This is one finger of a parallel gripper; two face each other. Datum: the link pin axis and a level 2.6 above the carriage's bed; X outward, in mm.

The grip face stands at X −22.5 and must be clear for 35 above height 1.4. Under a grip the carriage leans back 0.56°, and the faces should then lie flat together.

The carriage offers a bed 25.2 wide at height −2.6, side rebates beyond Y ±19 at −2.8, a stop at X 6.6, and M3 pilots at (−10, −5.5) and (−3, ±22). Between bed and rebates stand two ridges with 45° flanks, their tops at −0.2. At the origin a nut 6.4 across corners rises to 0.7, and its screw to 1.4. While closing, the other side's M3 crank screw, tip at 1.4, passes underneath from (−22.5, −22) to (−13, −20).

A pupil may push the tip outward with 50 N. Whole gripper: 110 tall at most, of which 55 lies below this datum. Output is 100 a year, no tooling, indoors.

An L: a plate to grip and a foot to bolt down. Both bend under 50 N at the tip, so I print it in PETG on its side, and the layers run round the corner instead of across it.

The plate is 50 wide, 41.5 high and 4.5 thick. Just above the foot it sees 50 × 37.5 / 169 = 11 MPa, and a 3.5 mm fillet eases the corner. It leans in 0.6 mm at the tip, 0.83°, which covers the carriage's 0.56° and some flex.

The push lifts the foot at the plate's side, so the clamp screw sits there, 16.5 mm from the heel, and takes about 134 N. A sole makes the foot 6.6 mm thick under it, and it is the only seat. Ears in the rebates centre the jaw and lengthen the threads of the two outer screws.

An 8.5 mm hole clears the nut. A groove 2 mm deep and 4.6 wide lets the crank screw pass.

The model, in CadQuery:

```python
"""Jaw."""

import cadquery as cq
from math import acos, atan2, cos, degrees, radians, sin

RUN_CLEAR = 0.6  # between pieces that pass each other
LEAD_IN = 0.5
MOUTH = 0.3  # chamfer of a screw's hole
M3_CLEAR = 3.4
M3_PILOT = 2.55  # the screw forms its own thread
SINK_D = 6.4
RAIL_TOP = 40
CRANK_R = 22
LINK_L = 37
OVERRUN = 5  # degrees that the crank has room for after the tips meet, to take up all play
CRANK_Z = 42.4
HEAD_POCKET_DEPTH = 2.2
CARRIAGE_H = 15.2
SKIRT_IN = -6.5
EAR_Y, EAR_H, EAR_OUT = 19, 2.6, 2.5  # under the jaw's foot: they centre it and lengthen its threads
SOLE_W = 24  # under the jaw's foot, as deep as the ears
JAW_W, JAW_H, JAW_T, JAW_CORNER = 50, 41.5, 4.5, 10
JAW_FACE = -22.5
JAW_TOE = 0.6  # the tip leans in by what the slide's play and the flex give back under a grip
FOOT_OUT, FOOT_T, FOOT_CORNER, ROOT_FILLET = 6.5, 4, 3, 3.5
JAW_EDGE = 0.8
ACCESS_D = 8.5
JAW_SCREW_X = -3
JAW_SCREW_SPAN = 44
CLAMP_AT = (-10, -5.5)  # a flush black screw clamps the foot beside the link, where a grip lifts it
RELIEF_W = 4.6  # lets a crank screw's tip under the jaw
CRANK_SCREW_L = 12


def crank_angle(x):
    """Crank angle at which a carriage pin lies that far from the shaft."""
    return degrees(acos((x**2 + CRANK_R**2 - LINK_L**2) / (2 * CRANK_R * x)))


JAW_Z = RAIL_TOP + CARRIAGE_H
CRANK_SCREW_Z = CRANK_Z + HEAD_POCKET_DEPTH
RELIEF_H = CRANK_SCREW_Z + CRANK_SCREW_L + RUN_CLEAR - JAW_Z
TOUCH_ANGLE = crank_angle(JAW_TOE - JAW_FACE)  # the tips meet
JAW_SCREWS = [(JAW_SCREW_X, side * JAW_SCREW_SPAN / 2) for side in (-1, 1)]

# Grip plate, toed in, and foot
back = JAW_FACE + JAW_T
jaw = (
    cq.Workplane("XZ")
    .polyline([(JAW_FACE, 0), (FOOT_OUT, 0), (FOOT_OUT, FOOT_T), (back, FOOT_T), (back - JAW_TOE, JAW_H), (JAW_FACE - JAW_TOE, JAW_H)])
    .close()
    .extrude(JAW_W / 2, both=True)
    .edges(cq.selectors.NearestToPointSelector((back, 0, FOOT_T)))
    .fillet(ROOT_FILLET)
)
jaw = jaw.edges("|X").edges(">Z").fillet(JAW_CORNER)
jaw = jaw.edges("|Z").edges(">X").fillet(FOOT_CORNER)
jaw = jaw.faces(">X").edges(">Z").fillet(JAW_EDGE)  # runs on round the foot and up the plate's back

# Ears, which lie in the carriage's rebates
ear = (
    cq.Workplane("YZ", origin=(SKIRT_IN, 0, 0))
    .polyline([(EAR_Y, -EAR_H), (JAW_W / 2, -EAR_H), (JAW_W / 2, 0), (EAR_Y - EAR_H, 0)])
    .close()
    .extrude(EAR_OUT - SKIRT_IN)
)
jaw = jaw.union(ear).union(ear.mirror("XZ"))

# Sole, from the plate to the heel: it spreads the clamp screw's pull over the foot
sole_side = (
    cq.Workplane("XZ")
    .polyline([(back, -EAR_H), (FOOT_OUT, -EAR_H), (FOOT_OUT, 0), (back - EAR_H, 0)])
    .close()
    .extrude(JAW_W / 2, both=True)
)
sole = (
    cq.Workplane("YZ", origin=(JAW_FACE, 0, 0))
    .polyline([(-SOLE_W / 2, -EAR_H), (SOLE_W / 2, -EAR_H), (SOLE_W / 2 + EAR_H, 0), (-SOLE_W / 2 - EAR_H, 0)])
    .close()
    .extrude(FOOT_OUT - JAW_FACE)
    .intersect(sole_side)
)
jaw = jaw.union(sole)

# Relief along the way of the other jaw's crank screw
stop = radians(TOUCH_ANGLE + OVERRUN)
start = cq.Vector(JAW_FACE - RELIEF_W / 2, -CRANK_R, 0)
end = cq.Vector(JAW_FACE - CRANK_R * cos(stop), -CRANK_R * sin(stop), 0)
way = end - start
relief = (
    cq.Workplane("XY", origin=((start + end) * 0.5).toTuple())
    .slot2D(way.Length + RELIEF_W, RELIEF_W, degrees(atan2(way.y, way.x)))
    .extrude(RELIEF_H)
)
jaw = jaw.cut(relief)

# Hole round the link's lock nut, and the clamp screw's seat.
# The two proud screws go in once the foot is clamped: their formed threads pin it to the lugs without play.
jaw = (
    jaw.copyWorkplane(cq.Workplane("XY", origin=(0, 0, FOOT_T)))
    .pushPoints([(0, 0)])
    .cskHole(ACCESS_D, ACCESS_D + 2 * LEAD_IN, 90)
    .pushPoints([CLAMP_AT])
    .cskHole(M3_CLEAR, SINK_D, 90)
    .pushPoints(JAW_SCREWS)
    .cskHole(M3_PILOT, M3_PILOT + 2 * MOUTH, 90)
)

result = jaw
```
